An arm joins a lift's slider to the ring that holds an ice cream cup. Datum: slider's front face at mid-height; distances forward and up.
1. The slider has two M4 threads, 13 and 1 mm below the datum.
2. The ring's rear face stands 36.5 mm forward, with M4 threads 90.5 and 99.5 mm up. A 2 mm strap shares these screws, behind the arm; their heads are 2.2 mm high.
3. The arm leaves the lift's cover through a slot 16 mm wide, between 24 mm below and 32 mm above the datum.
4. Higher up, a panel reaches 20.5 mm forward, and the arm passes in front of it.
5. A cup sensor sits on the arm's front with one M3 screw, 55 mm up.
6. A customer may press 100 N down at the cup's centre, 99.5 mm forward.
7. Sticky splashes, daily wiping. 300 a year.

The arm must step forward out of a slot and then rise in front of a panel. A bent bar would need two accurate bends close together. Instead the Z shape is laser-cut in side view from 12 mm plate, 8 mm thick all along, then drilled from the edge. The 12 mm width leaves 2 mm on each side in the slot.

The step lies 14 to 22 mm up, inside the slot's limits. The riser's back stands 28.5 mm forward; strap and screw heads take 4.2 mm, which leaves 3.8 mm to the panel.

The hand's load decides the section. It acts 95.5 mm from the foot's middle: 9.55 N m. At the upper 4.5 mm hole the section modulus is 7.5 x 8² / 6 = 80 mm³, so the stress is 119 MPa. 6061-T6 yields at about 276 MPa. Inner corners have a 4 mm radius to spread the stress. The sensor's thread sits in the riser's front.

The part in CadQuery (millimetres):

```python
"""Cup arm. The brief's datum lies at y = 299.5, z = 803; forward is -y, up is +z."""

import cadquery as cq

CLEAR = {3: 3.4, 4: 4.5, 5: 5.5, 6: 6.6, 8: 9}  # clearance holes by thread
BLOCK_H = 16
COLUMN_Y = 352
SLIDER_Z = 803
SLIDER_D = 36.5
SLIDER_Y = COLUMN_Y - BLOCK_H - SLIDER_D
ARM_W, ARM_T, RISER_Y, ARM_SCREWS = 12, 8, 263, (SLIDER_Z - 13, SLIDER_Z - 1)  # bears a hand's 100 N on the ring
RING_Z = 888
RING_T = 20
RING_SCREWS = (5.5, 14.5)

CUP_SENSOR_Z = 858

knee = SLIDER_Z + 22
top = RING_Z + RING_T + 1
bend_r = 4


def corners(*points):
    """Selector of the edges across the arm at two (y, z) corners."""
    a, b = [cq.selectors.NearestToPointSelector((0, y, z)) for y, z in points]
    return a + b


arm = (
    cq.Workplane("YZ")
    .polyline([
        (SLIDER_Y, SLIDER_Z - 20),
        (SLIDER_Y, knee),
        (RISER_Y + ARM_T, knee),
        (RISER_Y + ARM_T, top),
        (RISER_Y, top),
        (RISER_Y, knee - ARM_T),
        (SLIDER_Y - ARM_T, knee - ARM_T),
        (SLIDER_Y - ARM_T, SLIDER_Z - 20),
    ])
    .close()
    .extrude(ARM_W / 2, both=True)
)

# inside and outside of the two bends
arm = arm.edges("|X").edges(corners((SLIDER_Y - ARM_T, knee - ARM_T), (RISER_Y + ARM_T, knee))).fillet(bend_r)
arm = arm.edges("|X").edges(corners((SLIDER_Y, knee), (RISER_Y, knee - ARM_T))).fillet(bend_r + ARM_T)

# slider screws
arm = (
    arm.copyWorkplane(cq.Workplane("XZ", origin=(0, SLIDER_Y - ARM_T, 0)))
    .pushPoints([(0, z) for z in ARM_SCREWS])
    .hole(CLEAR[4], ARM_T)
)

# ring screws and cup sensor
riser = cq.Workplane("XZ", origin=(0, RISER_Y, 0))
arm = arm.copyWorkplane(riser).pushPoints([(0, RING_Z + z) for z in RING_SCREWS]).hole(CLEAR[4], ARM_T)
arm = arm.copyWorkplane(riser).pushPoints([(0, CUP_SENSOR_Z)]).hole(3, ARM_T)

result = arm
```
